The robot's encoder electronics ride on top of a link, and they need a tray.

Datum: the tops of the link's rails, with x measured from the hinge axis. The rails are 20 mm wide, centred at y = ±40, with M5 slots along their tops. Another part ends at x = 23, and instruments start at x = 230.

Two units sit on it. The counter, 62 x 108 x 30 mm, is centred at x = 59 and has M3 threads in its underside at y = ±18. The terminal board, 104 x 92 mm, is centred at x = 148 and stands on its own feet; M3 screws come down through it on a 94 x 82 mm rectangle. Together they weigh 0.3 kg.

The units cover most of the rails, so mind how the tray itself is fixed. The terminal board comes off often. Two needed a year.

The load is only 0.3 kg, so the problem is access: both units lie over the rails where the tray must be screwed down. A flat plate would leave screw heads under the counter.

The tray is therefore a 4 mm plate, 176 x 106 mm, raised 15 mm on two long bars over the rails. The front screws, at x = 40, go down 11 mm wide wells. Their heads rest on 11 mm of bar and stay below the plate's top, so the counter sits flat over them. The bars run 11 mm past the plate, and the rear screws, at x = 205, stay in reach beyond the terminal board.

The counter is screwed on from below, through the open space between the bars. The terminal board's screws go into metal inserts, since it comes off often; they lie over the bars, where there is depth for them. It is one PETG print, made on its top face with supports under the bars' ends, under the 3 mm ledges along their outer sides and in the front wells.

The model, in CadQuery:

```python
"""Tray. x runs from the hinge axis; z runs up from the floor, so the rails' tops lie at z = 270."""

import cadquery as cq

WHEEL_R = 95
RAIL = 20
RAIL_Y = 40
RAIL_IN = RAIL_Y - RAIL / 2
CLEAR = {3: 3.4, 4: 4.5, 5: 5.5}
INSERT_L = {3: 4, 4: 6}
AXLE_FLAT = 7
DECK_T = 4
DECK_Z = WHEEL_R + AXLE_FLAT
DECK_TOP = DECK_Z + DECK_T
COLUMN_H = 95
COLLAR_H = 3
BLOCK_T = 22
COLUMN_TOP = DECK_TOP + COLUMN_H
BLOCK_Z = COLUMN_TOP + COLLAR_H
LOWER_Z, LINK_GAP = BLOCK_Z + BLOCK_T, 4
UPPER_Z = LOWER_Z + RAIL + LINK_GAP
UPPER_TOP = UPPER_Z + RAIL
TRAY_X, TRAY_W, TRAY_Z, TRAY_T, TRAY_BAR_H, TRAY_NOSE, TRAY_SCREW_X = (24, 200), 106, 285, 4, 11, 11, (40, 205)
TRAY_TOP = TRAY_Z + TRAY_T
COUNTER_X = 59
COUNTER_PITCH = 36
TERMINALS_X = 148
TERMINALS_PITCH = (94, 82)


def about(width, middle=0):
    return middle - width / 2, middle + width / 2


SIDES = (-1, 1)
TRAY_HOLES = [(x, s * RAIL_Y) for x in TRAY_SCREW_X for s in SIDES]


def slab(xs, ys, zs, r=0):
    """A rectangle with corner radius r, extruded between two heights."""
    body = cq.Workplane("XY", origin=(min(xs), min(ys), min(zs))).box(
        abs(xs[1] - xs[0]), abs(ys[1] - ys[0]), abs(zs[1] - zs[0]), centered=False
    )
    return body.edges("|Z").fillet(r) if r else body


SINK_D = 10

bar_top = UPPER_TOP + TRAY_BAR_H
tray = slab(TRAY_X, about(TRAY_W), (TRAY_Z, TRAY_TOP), 1)
for s in SIDES:
    bar = slab((TRAY_X[0], TRAY_X[1] + TRAY_NOSE), (s * RAIL_IN, s * TRAY_W / 2), (UPPER_TOP, bar_top), 1)
    web = slab(TRAY_X, (s * RAIL_IN, s * (TRAY_W / 2 - 3)), (bar_top, TRAY_Z))
    tray = tray.union(web).union(bar)

tray = (
    tray.faces(">Z")
    .workplane(origin=(0, 0, TRAY_TOP))
    .pushPoints(TRAY_HOLES)
    .cboreHole(CLEAR[5], SINK_D + 1, TRAY_TOP - bar_top)
)
tray = (
    tray.faces(">Z")
    .workplane(origin=(COUNTER_X, 0, TRAY_TOP))
    .rarray(1, COUNTER_PITCH, 1, 2)
    .hole(CLEAR[3])
)
# Seats for heat-set inserts, with room for the screw's tip behind them.
tray = (
    tray.faces(">Z")
    .workplane(origin=(TERMINALS_X, 0, TRAY_TOP))
    .rarray(*TERMINALS_PITCH, 2, 2)
    .cboreHole(CLEAR[3], 3 + 1, INSERT_L[3], INSERT_L[3] + 3)
)

result = tray
```
